- Covers the teeth of a band saw's blade, from below and from one side, between the front guide and the wheel housing.
- Datum: the band's middle, at the axes of the guide's side rollers. Lengths run away from the cut.
- Guide head: side face 12 mm from the band's plane, from 11 to 29 mm up. M4 threads at 15 mm, 23 up, and at 33 mm, 17 up. A boss stands out of this face as far as 10 mm.
- Side rollers: 22 mm in diameter, reaching down to 4.5 mm below the middle and out past the side face.
- Band: 19 mm high, teeth down. It twists by up to 45° along the guard, its teeth swinging away from the screwed side.
- The guide slides; at its innermost setting the housing begins at 222 mm.
- The housing's wall hangs plumb on the screwed side, from 14 to 20 mm from the band's plane, and is left as cast. The guard slides along its inner face.
- Must be easy to see. Wet, chips; 1,500 a year.

The guard has to travel with the guide and still reach the housing when the guide is right in. It ends at 226 mm, 4 mm inside the mouth at that setting.

It is cut by laser from 1.2 mm sheet and bent twice, into a channel with one high wall, a floor and a low lip. No press tool is needed, and the folds stiffen the 186 mm that stand out beyond the screwed tab. Red paint makes it easy to see.

The wall lies on the head's side face, so its outside is 13.2 mm from the band's plane. With the housing's inner face at 14 mm it runs only 0.8 mm clear of the bow. That face is as cast and can stray by about 1 mm, so the guard may rub or jam there when the guide is slid out. The bow's designer is therefore asked to move the inner face out by 1 mm, to 15 mm from the band's plane; this leaves 5 mm of iron and a gap of 1.8 mm, of which 0.8 mm remains where the face strays inward by 1 mm. The guard is drawn for the face at 15 mm, and must not be made before the bow has this change. The floor passes 9 mm under the tooth tips. On the other side the lip stops 10.5 mm below the band's middle. Where the band leans by 45°, its tips swing out over the lip at about 6.7 mm below the middle (9.5 × sin 45°); a lip as high as the wall would foul them.

The channel begins at 17 mm, 6 mm behind the side roller. Only the tab reaches forward to the first screw.

CAD program (OpenSCAD, mm):

```openscad
// Blade guard.

$fn = 96;

eps = 0.01;

CLEAR_4 = 4.5;
HEAD_Z = [11, 29];
HEAD_HALF = 12;
GUARD_SCREWS = [[15, 23], [33, 17]];
GUARD_T = 1.2;
GUARD_X = [17, 226];  // slid right in, the guard still ends in the wheel house
GUARD_TAB_X = [11, 40];
GUARD_Z = [-19, 8];
GUARD_LIP = [-5.5, -10.5];

y = HEAD_HALF + GUARD_T / 2;

function about(size, middle = 0) = [middle - size / 2, middle + size / 2];

module rectangle(x, y) {
    translate([x[0], y[0]])
        square([x[1] - x[0], y[1] - y[0]]);
}

module rounded(x, y, radius) {
    offset(r = radius)
        offset(delta = -radius)
            rectangle(x, y);
}

module block(x, y, z) {
    translate([x[0], y[0], z[0]])
        cube([x[1] - x[0], y[1] - y[0], z[1] - z[0]]);
}

// The section of the bent sheet, with its thickness as the inside radius at both bends.
module section() {
    above = HEAD_Z[1] + 10;
    difference() {
        rounded([GUARD_LIP[0] - GUARD_T / 2, y + GUARD_T / 2],
                [GUARD_Z[0] - GUARD_T / 2, above], 2 * GUARD_T);
        rounded([GUARD_LIP[0] + GUARD_T / 2, y - GUARD_T / 2],
                [GUARD_Z[0] + GUARD_T / 2, above + 10], GUARD_T);
        // the top ends of the lip and of the side
        rectangle([GUARD_LIP[0] - GUARD_T, 0], [GUARD_LIP[1], above + 1]);
        rectangle([-1, y + GUARD_T], [HEAD_Z[1], above + 1]);
    }
}

module guard() {
    difference() {
        translate([GUARD_TAB_X[0], 0, 0])
            rotate([90, 0, 90])
                linear_extrude(GUARD_X[1] - GUARD_TAB_X[0])
                    section();
        block([GUARD_TAB_X[1], GUARD_X[1] + eps], about(4 * y), [GUARD_Z[1], HEAD_Z[1] + eps]);
        block([GUARD_TAB_X[0] - eps, GUARD_X[0]], about(4 * y), [GUARD_Z[0] - GUARD_T, HEAD_Z[0] - 0.5]);
        for (screw = GUARD_SCREWS)
            translate([screw[0], HEAD_HALF - eps, screw[1]])
                rotate([-90, 0, 0])
                    cylinder(d = CLEAR_4, h = GUARD_T + 2 * eps);
    }
}

guard();
```
